- Side wall of a small centrifugal filter: carries one membrane against the sample's pressure and leads the filtrate out behind it.
- Datum: middle of the sample face. Membrane: bought, 8.2 × 25.2 × 0.2 mm, corner radius 3.5 mm, skin towards the sample. Seal on its outer 0.5 mm only, and bury the cut edge. No adhesive.
- A polycarbonate body is then moulded round the panel, leaving its sample face and back open. The body's outer face lies 3 mm behind the datum. The mould must hold the panel from behind.
- Room: 11 mm wide, 29 mm long, and 4.9 mm deep behind the datum, where a tube's bore begins. The bore is round: at the panel's upper end it is 14.1 mm across, with its axis 2.1 mm in front of the sample face, so 5.5 mm out to either side only 2.3 mm of depth is left.
- Pressure pushes outward: 2.6 MPa at the window's lower end, 1.4 MPa at the upper.
- Filtrate must leave at the lower end.
- Water, buffers, a short ethanol rinse; 0 to 40 °C.
- 1,000,000 a year.

The body is polycarbonate, so the panel is too, and the two can fuse. It is moulded between two plates with an open bed inside a bead. Once the membrane is in, a heated die lays the bead down as a 0.2 mm lip over the margin, leaving a 7.2 × 24.2 mm window.

Behind the membrane, 0.6 mm grooves at 2 mm pitch leave 1.4 mm lands for support. A gutter links them, and two 1 mm drains open at the lower end.

The plate is 7.6 mm wide and 2.4 mm thick under a groove. Held freely at its edges it sees 0.75 × 2.6 × 7.6²/2.4² = 20 MPa, a third of yield; the drains raise that locally. A tongue, 9.8 × 27.8 × 1.2 mm on the sample side, gives the body a ledge to hold, and the pressure pushes it home.

At the upper end the back rises up to 1.5 mm into four fins about 1 mm thick. They locate the panel in the body's mould without a thick lump. All of it opens along the pull.

The model, in build123d:

```python
"""Panel, drawn with its lip laid down. As moulded, the lip's plastic still stands as a bead round the open bed."""

from math import cos, radians, tan
from build123d import *

DRAFT = 2
ON_BASE = (Align.CENTER, Align.CENTER, Align.MIN)
WALL_X = 1.9
WINDOW_W, WINDOW_L, WINDOW_R = 7.2, 24.2, 3  # 1.7 cm2
SILL_H = 4.4
SKIN, MEMBRANE_T, MARGIN = 0.2, 0.2, 0.5  # the panel's lip is melted down over the margin and buries the cut edge
PANEL_BACK = 3.1
PANEL_TOP = 29.4
LEAN = 1
PANEL_W, PANEL_L, PANEL_R = 7.6, 26.8, 0.5
TONGUE_W, TONGUE_L, TONGUE_T, TONGUE_R = 9.8, 27.8, 1.2, 1  # the body is moulded round the tongue, and the pressure seats it there
GROOVE_PITCH, GROOVE_W, GROOVE_H, DRAIN_D = 2, 0.6, 0.3, 1
HEAD_D, HEAD_H, SWEEP_H, SWEEP_R = 13.3, 24.2, 20.8, 4.5
FINS, FIN_PITCH, FIN_GAP, FLUTE_ARC, FLUTE_SIDE = 4, 2.1, 1, 56, 0.4
WINDOW_H = SILL_H + WINDOW_L / 2
BED, PANEL_MID = SKIN + MEMBRANE_T, PANEL_TOP - PANEL_L / 2 - WINDOW_H


def across(level, height):
    """How far from the tube's axis a level behind the sample face lies, at a height above the body's foot. The panel leans outward by LEAN towards its upper end."""
    return WALL_X + level / cos(radians(LEAN)) + (height - WINDOW_H) * tan(radians(LEAN))


def window(grow=0, mode=Mode.ADD):
    """The window's outline, grown all round."""
    return RectangleRounded(WINDOW_W + 2 * grow, WINDOW_L + 2 * grow, WINDOW_R + grow, mode=mode)


def panel_blank():
    """Lies along y, upper end at +y, with the sample face at z = 0 and the back towards +z. The origin is the window's middle, 0.5 mm above the middle of the sample face."""
    top, axis = Plane.XZ.offset(WINDOW_H - PANEL_TOP), -across(0, HEAD_H)
    crest = axis + HEAD_D / 2
    with BuildPart() as blank:
        with BuildSketch():
            with Locations((0, PANEL_MID)):
                RectangleRounded(PANEL_W, PANEL_L, PANEL_R)
        extrude(amount=HEAD_D / 2, taper=DRAFT)
        # fluted head, which sweeps down into the plate
        with BuildSketch(top):
            with Locations((0, axis)):
                Circle(HEAD_D / 2)
                with PolarLocations(HEAD_D / 2, FINS, 90 - FLUTE_ARC / 2, FLUTE_ARC, endpoint=True):
                    Rectangle(FLUTE_SIDE, FLUTE_SIDE, rotation=45, mode=Mode.SUBTRACT)
        extrude(amount=PANEL_L, mode=Mode.INTERSECT)
        with BuildSketch(Plane.YZ):
            with BuildLine():
                start, end = (SWEEP_H - WINDOW_H, PANEL_BACK), (HEAD_H - WINDOW_H, crest)
                RadiusArc(start, end, -SWEEP_R)
                Polyline(end, (end[0], HEAD_D), (-PANEL_L, HEAD_D), (-PANEL_L, PANEL_BACK), start)
            make_face()
        extrude(amount=PANEL_W, both=True, mode=Mode.SUBTRACT)
        # gaps that leave the head as fins
        with BuildSketch(top):
            with Locations((0, PANEL_BACK)), GridLocations(FIN_PITCH, 0, FINS - 1, 1):
                Trapezoid(FIN_GAP, crest - PANEL_BACK, 90 + DRAFT, align=(Align.CENTER, Align.MIN))
        extrude(amount=PANEL_L, mode=Mode.SUBTRACT)
        # tongue
        with BuildSketch():
            with Locations((0, PANEL_MID)):
                RectangleRounded(TONGUE_W, TONGUE_L, TONGUE_R)
        extrude(amount=TONGUE_T, taper=DRAFT)
    return blank.part


blank, gutter = panel_blank(), (3 * GROOVE_PITCH + GROOVE_W - WINDOW_W) / 2
with BuildPart() as panel:
    add(blank)
    # window in the lip, and the membrane's bed behind it
    with BuildSketch():
        window()
    extrude(amount=SKIN, mode=Mode.SUBTRACT)
    with BuildSketch(Plane.XY.offset(SKIN)):
        window(MARGIN)
    extrude(amount=MEMBRANE_T, mode=Mode.SUBTRACT)
    # filtrate grooves: a gutter all round, and two that run down to the drains
    with BuildSketch(Plane.XY.offset(BED)):
        window(gutter)
        window(gutter - GROOVE_W, Mode.SUBTRACT)
        with GridLocations(GROOVE_PITCH, 0, 2, 1):
            Rectangle(GROOVE_W, WINDOW_L - DRAIN_D)
    extrude(amount=GROOVE_H, mode=Mode.SUBTRACT)
    with Locations((0, (DRAIN_D - WINDOW_L) / 2, BED)), GridLocations(GROOVE_PITCH, 0, 2, 1):
        Cone(DRAIN_D / 2, DRAIN_D / 2 + PANEL_BACK * tan(radians(DRAFT)), PANEL_BACK, align=ON_BASE, mode=Mode.SUBTRACT)

result = panel.part
```
